This piece closes the front of a servo motor, carries its loaded bearing and mounts the motor on a machine. Datum: shaft axis and machine face, z = 0, with z towards the motor.

- Machine: 40 mm locating bore in front of z = 0; M5 threads on a 47.14 mm square, for cap screws with 8.5 mm heads driven from the motor's side.
- Bearing: 28 mm outside, 9 mm wide, from z = 0.6 to 9.6. Its outer ring is 22.8 mm inside and must be held both ways.
- Motor tube: starts at z = 11, bore 49 mm, M3 threads at x = ±22.6, y = ±16, for cheese head screws with heads 5.5 mm across and 2.4 mm high. It is 56 mm square, with corner scallops of radius 12 centred at ±29, ±29.
- Stator parts begin at z = 16.
- Loads: 131 N radially at the bearing, 12 N axially, 2 N m reaction torque.
- The tube joint must keep out water jets.
- 3,000 a year.

Bearing seat, pilot and tube spigot must share one axis, so I turn the flange from 6061-T6 bar and mill the square afterwards. The bearing load is only 131 / (28 × 9) = 0.5 MPa on the seat, so aluminium is enough.

The bearing rests on a web with a 24 mm hole, which touches only the outer ring. A standard 29.4 × 1.3 mm groove in front takes a circlip.

The spigot is 48.95 mm across and ends at z = 15.5, 0.5 mm before the stator parts. Its groove leaves 1.15 mm for a 1.5 mm O-ring, a squeeze of 23 %.

The ears are 5.5 mm thick. Behind them the outline has scallops about the same centres as the tube's, to make room for the M5 heads. At the tube's radius of 12 mm a centred 8.5 mm head has only 0.07 mm to spare, yet an M5 screw can sit 0.15 mm off centre in its 5.3 mm hole, so the head could foul the scallop by 0.08 mm. The flange's scallops therefore have a radius of 12.2 mm, which leaves the head 0.12 mm at worst and 0.69 mm of wall beside the flange's M3 holes. The heads pass along the tube as the screws are driven, so I ask the tube's designer to enlarge its scallops to 12.2 mm too; that leaves 0.79 mm of wall beside its M3 threads. The M3 heads sink 2.6 mm into the front, so the machine face stays flat.

The part in FreeCAD (millimetres):

```python
"""Front flange."""

import FreeCAD as App
import Part
from FreeCAD import Vector

SIZE = 56
CORNER = 3.5
SCALLOP_AT, SCALLOP_R, SCALLOP_EDGE = 29, 12.2, 2  # clears an M5 head that sits 0.15 off centre
FLANGE_END = 11
EDGE = 0.3
LEAD = 0.5
TIE_X, TIE_Y = 22.6, 16  # M3 screws in the tube's ends
TIE_CLEAR = 3.2
EAR = 5.5
MOUNT_SQUARE, MOUNT_HOLE = 47.14, 5.3  # NEMA 23's holes, ISO 273 fine for M5
PILOT_D, PILOT_L = 40, 3
TIE_SINK_D, TIE_SINK = 6, 2.6
CLIP_GROOVE_D, CLIP_GROOVE_W = 29.4, 1.3  # DIN 472, 28 x 1.2
WEB_END, WEB_HOLE, FLANGE_ROOM_D = 12, 24, 44
SPIGOT_L, SPIGOT_PLAY = 4.5, 0.05
RING_GROOVE_AT = 1.3
RING_GROOVE_W = 2
RING_GLAND = 1.15
FRONT_BORE = 49
FRONT_BEARING, FRONT_BEARING_AT = (8, 28, 9, 14.4, 22.8), 0.6  # 638-2Z
SLIDE_PLAY = 0.02  # H7 seat: the bearing is bonded in


def corners(x, y):
    return [(x, y), (-x, y), (-x, -y), (x, -y)]


TIES = corners(TIE_X, TIE_Y)
MOUNTS = corners(MOUNT_SQUARE / 2, MOUNT_SQUARE / 2)


def square_block(z, height):
    return Part.makeBox(SIZE, SIZE, height, Vector(-SIZE / 2, -SIZE / 2, z))


def cylinders(places, radius, z, height):
    return [Part.makeCylinder(radius, height, Vector(x, y, z)) for x, y in places]


def upright_edges(shape):
    return [e for e in shape.Edges if e.BoundBox.ZLength > 1]


def half_section(points):
    """The (radius, z) outline of a round piece, to revolve about z."""
    outline = [Vector(radius, 0, z) for radius, z in points]
    return Part.Face(Part.makePolygon(outline + outline[:1]))


def revolved(points):
    return half_section(points).revolve(Vector(0, 0, 0), Vector(0, 0, 1), 360)


def spigot_points(bore, root, way):
    """A spigot's outside with its O-ring groove and lead-in, from its root at z = root, toward +z or -z."""
    r, floor = (bore - SPIGOT_PLAY) / 2, bore / 2 - RING_GLAND
    groove_end = RING_GROOVE_AT + RING_GROOVE_W
    steps = [(r, 0), (r, RING_GROOVE_AT), (floor, RING_GROOVE_AT), (floor, groove_end), (r, groove_end), (r, SPIGOT_L - LEAD), (r - LEAD, SPIGOT_L)]
    return [(radius, root + way * z) for radius, z in steps]


def rim(part, z):
    """The edges that lie flat at z."""
    return [e for e in part.Edges if abs(e.BoundBox.ZMin - z) < 1e-4 and abs(e.BoundBox.ZMax - z) < 1e-4]


seat, seat_end = (FRONT_BEARING[1] + SLIDE_PLAY) / 2, FRONT_BEARING_AT + FRONT_BEARING[2]
groove, groove_at, nose = CLIP_GROOVE_D / 2, FRONT_BEARING_AT - CLIP_GROOVE_W, FLANGE_END + SPIGOT_L

ears = square_block(0, EAR)
ears = ears.makeFillet(CORNER, upright_edges(ears))
ears = ears.makeChamfer(EDGE, rim(ears, 0))

scalloped = square_block(EAR, FLANGE_END - EAR)
scalloped = scalloped.cut(cylinders(corners(SCALLOP_AT, SCALLOP_AT), SCALLOP_R, EAR, FLANGE_END - EAR))
scalloped = scalloped.makeFillet(SCALLOP_EDGE, upright_edges(scalloped))

pilot = revolved([(0, -PILOT_L), (PILOT_D / 2 - EDGE, -PILOT_L), (PILOT_D / 2, EDGE - PILOT_L), (PILOT_D / 2, 0), (0, 0)])
spigot = revolved([(0, FLANGE_END), *spigot_points(FRONT_BORE, FLANGE_END, 1), (0, nose)])
bore = revolved([
    (0, -PILOT_L), (seat + EDGE, -PILOT_L), (seat, EDGE - PILOT_L), (seat, groove_at), (groove, groove_at), (groove, FRONT_BEARING_AT), (seat, FRONT_BEARING_AT),
    (seat, seat_end), (WEB_HOLE / 2, seat_end), (WEB_HOLE / 2, WEB_END), (FLANGE_ROOM_D / 2, WEB_END), (FLANGE_ROOM_D / 2, nose), (0, nose)])

flange = ears.multiFuse([scalloped, pilot, spigot]).removeSplitter()
flange = flange.cut(bore)
flange = flange.cut(cylinders(MOUNTS, MOUNT_HOLE / 2, 0, EAR))
flange = flange.cut(cylinders(TIES, TIE_CLEAR / 2, 0, FLANGE_END))
flange = flange.cut(cylinders(TIES, TIE_SINK_D / 2, 0, TIE_SINK))

result = flange.removeSplitter()
Part.show(result)
```
